Lab staff take a centrifuge's rotor out for washing without tools, and this knob is what they undo. It seats on a raised face 24 mm across at the rotor's centre, from which 10 mm of M6 spindle thread rises, and it holds a brass M6 insert, 12.7 mm long, made for an 8 mm hole and 8.7 mm across its knurls; the shut lid leaves 35 mm above the seat. Fingers turn it with an estimated 0.6 N m, and it spins with the rotor at up to 3,000 rpm but carries none of the drive's torque. Expect 70% alcohol and wet gloves, and 3,000 pieces a year.

Wet fingers have to put 0.6 N m into a small knob. At 17 mm across, that is 600 / 17 = 35 N each from finger and thumb, so the side has twelve flutes to keep them from slipping. Every second rib between them runs on to the crown. The pattern repeats evenly round the axis and adds no imbalance.

The knob is moulded in ABS, and the brass insert takes the wear of repeated undoing. Its hole is 14 mm deep and narrows from 8.1 to 7.8 mm, so the insert starts straight when it is pressed in hot. The 1.3 mm beyond the insert leaves room for plastic pushed ahead of it. About 3 mm of wall remains between knurls and flutes.

A flange 21 mm across spreads the clamping force and stays within the 24 mm seat. The closed crown, 3 mm thick, keeps spills off the thread. At 17 mm high, the knob stays 18 mm below the lid. ABS must still be tested with alcohol.

The model, in build123d:

```python
"""Knob. Built from its seat."""

import math
from build123d import *

DRAFT = 0.6
KNOB_D, KNOB_H, KNOB_FLUTES = 17, 17, 12
INSERT_HOLE = 8


def tan(degrees):
    return math.tan(math.radians(degrees))


def post(d, root, tip, draft=DRAFT):
    """A round post or core pin along z, d across at its tip and wider toward its root."""
    radii = (d / 2 + abs(tip - root) * tan(draft), d / 2)
    return Solid.make_cone(*radii[::1 if tip > root else -1], abs(tip - root), Plane.XY.offset(min(root, tip)))


r, pitch = KNOB_D / 2, 360 / KNOB_FLUTES
with BuildPart() as step:
    with BuildSketch(Plane.XZ):
        Polygon((r - 2.2, KNOB_H - 3.5), (r + 1, KNOB_H - 4.5), (r + 1, KNOB_H), (r - 2.6, KNOB_H), align=None)
    revolve(axis=Axis.Z, revolution_arc=1.4 * pitch)
with BuildPart() as knob:
    with BuildSketch(Plane.XZ) as section:
        Polygon((INSERT_HOLE / 2 + 0.05, 0), (r + 2, 0), (r + 2, 1), (r, 2), (r - 0.6, KNOB_H - 3), (r - 3.5, KNOB_H), (0, KNOB_H), (0, KNOB_H - 3), (INSERT_HOLE / 2 - 0.08, KNOB_H - 3), align=None)
        fillet(section.vertices().sort_by_distance((r - 0.6, KNOB_H - 3, 0))[0], 2)
        fillet(section.vertices().sort_by_distance((r + 2, 1, 0))[0], 0.8)
    revolve(axis=Axis.Z)
    with PolarLocations(r, KNOB_FLUTES):
        add(post(1.5, KNOB_H, 2, 2), mode=Mode.SUBTRACT)
    with PolarLocations(0, KNOB_FLUTES // 2, -0.2 * pitch):  # every second rib runs on to the crown
        add(step.part, mode=Mode.SUBTRACT)

result = knob.part
```
